Under a drone's left wing a servo sits in a pocket and drives the aileron through an arm that sticks out of the wing. Design the removable cover. Datum: the arm's pivot; x outboard, y aft, in mm.

- Opening in the 0.6 mm wing skin: x -75 to 15, y -37.5 to 17.5, corner radius 2.5. The surface is gently curved.
- Arm: 2.5 thick, 19 long, rounded end of 3 mm radius, swinging 20 degrees each way in the fore-and-aft plane.
- Outside the wing, the clevis of the aileron's pushrod is pinned to the arm's end. It is 6 wide.
- The servo's pocket behind the opening spans x -66 to 5, y -28.3 to 8.3.
- Pilot holes for 2.2 mm tapping screws at y -20, x -70.5 and 10.5, each in the floor of a seat 6.4 wide and 1.8 deep from the skin's inside. The outer seat is 1.2 longer along the span.
- Temperature swings of 40 K, light rain, air flow outside.
- Removed whenever the servo is serviced.
- 60 a year.

It must follow the wing's curve and carry bosses, so it is sintered in PA12, 1 mm thick. The skin is only 0.6 mm, so the cover stands 0.4 mm proud outside and stays flush inside.

One millimetre of nylon over 90 mm is floppy. A pad inside adds 0.8 mm over 60.5 x 35.6 mm. It drops into the servo's pocket with 0.5 mm to spare fore, aft and inboard, and stops 10 mm short outboard, clear of the arm. The bosses locate the cover: the inner one has only 0.2 mm to spare all round in its seat, and the outer one as little fore and aft.

The arm's tip moves 19 x sin 20° = 6.5 mm each way, plus its 3 mm end: 9.5 mm. A slot of 23 x 5 mm leaves 2 mm at each end and 1.25 mm at each side. The pushrod's clevis, 6 mm wide, doesn't pass it, so the clevis is unpinned from the arm before the cover comes off.

The screws pass through 6 mm bosses, 3 mm high. They are 81 mm apart, and over 40 K the nylon grows about 0.3 mm on that length. The outer hole is therefore a slot with 1.2 mm of travel. When cold, the cover has a gap of 0.3 mm all round its edge. The outboard edge lies 85 mm from the round hole and grows 0.34 mm over the full 40 K, so it can just touch the skin; the screw's 0.15 mm of play in that hole takes up the last 0.04 mm.

The part in FreeCAD (millimetres):

```python
"""Left wing servo cover, placed as in the wing: x outboard from the root, y aft with the trailing edge on y = 0, z up.

The arm's pivot, the brief's datum, lies at (1136, -102, 4.6).
"""

import math
import FreeCAD as App
import Part
from FreeCAD import Vector

SEAM = 0.2
SKIN = 0.6
COVER = 1.0
CLEAR = {2.2: 2.5, 2.9: 3.2, 3: 3.4, 4: 4.5, 5: 5.5}  # clearance holes
WING_SERVO = dict(long=36, shaft=8, lug=7)
WING = dict(tip=1570, chord=(365, 212), depth=(49, 25), camber=0.03,
            hinge=(-58, 4.6), eye=1150, servo=WING_SERVO)
LINK = dict(long=44, thick=2.5, offset=14)  # servo arm, pushrod and horn: a parallelogram
SERVO_COVER = (-75, 15)
COVER_SCREWS = (-70.5, 10.5)
SERVO_BAY = (-66, -35)
ARM_SLOT = (23, LINK["thick"] + 2.5)  # the servo's arm swings in it
COVER_PAD = 0.8  # stiffens a servo cover from inside
COVER_BOSS = dict(d=6, high=3, slot=1.2)  # under each of its screws; the outer one's hole and seat are slotted along the span
CUT_R = 2.5  # corners routed in the skins


def block(x0, x1, y0, y1, z0, z1):
    return Part.makeBox(x1 - x0, y1 - y0, z1 - z0, Vector(x0, y0, z0))


def slot(start, end, d, high):
    """An upright slot of width d, its end arcs centred on start and end."""
    tip = (end - start).normalize() * (d / 2)
    side = Vector(-tip.y, tip.x, 0)
    edges = [Part.LineSegment(start - side, end - side),
             Part.Arc(end - side, end + tip, end + side),
             Part.LineSegment(end + side, start + side),
             Part.Arc(start + side, start - tip, start - side)]
    return Part.Face(Part.Wire([e.toShape() for e in edges])).extrude(Vector(0, 0, high))


def foil_point(chord, depth, camber, u, inset=0.0):
    """A point on a NACA four-digit section whose trailing edge is two skins thick: u runs from -1 below, round the nose, to 1 above."""
    def skin(u):
        f = u * u
        half = 5 * depth * (0.2969 * abs(u) - 0.126 * f - 0.3516 * f ** 2 + 0.2843 * f ** 3 - 0.1036 * f ** 4) + SKIN * f
        rise = camber * chord * (f * (0.8 - f) / 0.16 if f < 0.4 else (1 - f) * (f + 0.2) / 0.36)
        return Vector(0, chord * (f - 1), rise + math.copysign(half, u))
    along = (skin(u + 1e-6) - skin(u - 1e-6)).normalize()
    return skin(u) + Vector(0, along.z, -along.y) * inset


def foil_wire(foil, inset=0.0, aft=0.0):
    """The section on x = 0, between its nose and y = aft."""
    last = math.sqrt(1 + aft / foil[0])
    count = 24
    at = lambda k: foil_point(*foil, -last + 2 * last * k / count, inset)
    points = [at(k) for k in range(count + 1)]
    ends = [(at(k + 0.001) - at(k - 0.001)) * (1 / 0.002) for k in (0, count)]
    curve = Part.BSplineCurve()
    curve.interpolate(Points=points, Parameters=[float(k) for k in range(count + 1)],
                      InitialTangent=ends[0], FinalTangent=ends[1])
    return Part.Wire([curve.toShape(), Part.makeLine(points[-1], points[0])])


def panel_foil(panel, x):
    t = x / panel["tip"]
    return (*(a + (b - a) * t for a, b in (panel["chord"], panel["depth"])), panel["camber"])


def panel_height(panel, x, y, side, inset=0.0):
    foil = panel_foil(panel, x)
    return foil_point(*foil, side * math.sqrt(1 + y / foil[0]), inset).z


def panel_body(panel, x0, x1, inset=0.0, aft=0.0):
    sections = [foil_wire(panel_foil(panel, x), inset, aft).translated(Vector(x, 0, 0)) for x in (x0, x1)]
    return Part.makeLoft(sections, True, True)


def servo_at(panel):
    """Where the servo's axis meets its arm."""
    return Vector(panel["eye"] - LINK["offset"], panel["hinge"][0] - LINK["long"], panel["hinge"][1])


def servo_hatch(panel):
    """Middle and size of the opening under the servo."""
    s, at = panel["servo"], servo_at(panel)
    return ((at.x + sum(SERVO_COVER) / 2, at.y + s["shaft"] - s["long"] / 2),
            (SERVO_COVER[1] - SERVO_COVER[0], s["long"] + 2 * s["lug"] + 5))


def cover_screws(panel):
    y = servo_hatch(panel)[0][1] - 10
    return [Vector(x, y, panel_height(panel, x, y, -1) - 0.6) for x in (servo_at(panel).x + dx for dx in COVER_SCREWS)]


def cover_holes(panel, d):
    """A round hole at a servo cover's inner screw, and a slot at its outer one."""
    inner, outer = cover_screws(panel)
    reach = Vector(COVER_BOSS["slot"] / 2, 0, 0)
    return [Part.makeCylinder(d / 2, COVER_BOSS["high"], inner),
            slot(outer - reach, outer + reach, d, COVER_BOSS["high"])]


def servo_cover(panel):
    (x, y), (wide, long) = servo_hatch(panel)
    at, half = servo_at(panel), panel["servo"]["long"] / 2 - SEAM
    pad = block(at.x + SERVO_BAY[0] + 0.5, at.x - 5, y - half, y + half, -30, 30)

    dx, dy = (wide - 3 * SEAM) / 2, (long - 3 * SEAM) / 2
    cover = block(x - dx, x + dx, y - dy, y + dy, -30, 0)
    cover = cover.makeFillet(CUT_R, [e for e in cover.Edges if e.BoundBox.ZLength > 29])
    reach = Vector(0, (ARM_SLOT[0] - ARM_SLOT[1]) / 2, 0)
    middle = Vector(at.x, at.y, -30)
    cover = cover.cut(slot(middle - reach, middle + reach, ARM_SLOT[1], 30))

    cover = cover.common(panel_body(panel, x - wide, x + wide, SKIN - COVER))
    cover = cover.cut(panel_body(panel, x - wide, x + wide, SKIN, aft=-20).cut(pad))
    cover = cover.cut(panel_body(panel, x - wide, x + wide, SKIN + COVER_PAD, aft=-20))
    cover = cover.multiFuse([Part.makeCylinder(COVER_BOSS["d"] / 2, COVER_BOSS["high"], screw) for screw in cover_screws(panel)])
    for hole in cover_holes(panel, CLEAR[2.2]):
        cover = cover.cut(hole)
    return cover.removeSplitter()


result = servo_cover(WING)
Part.show(result)
```
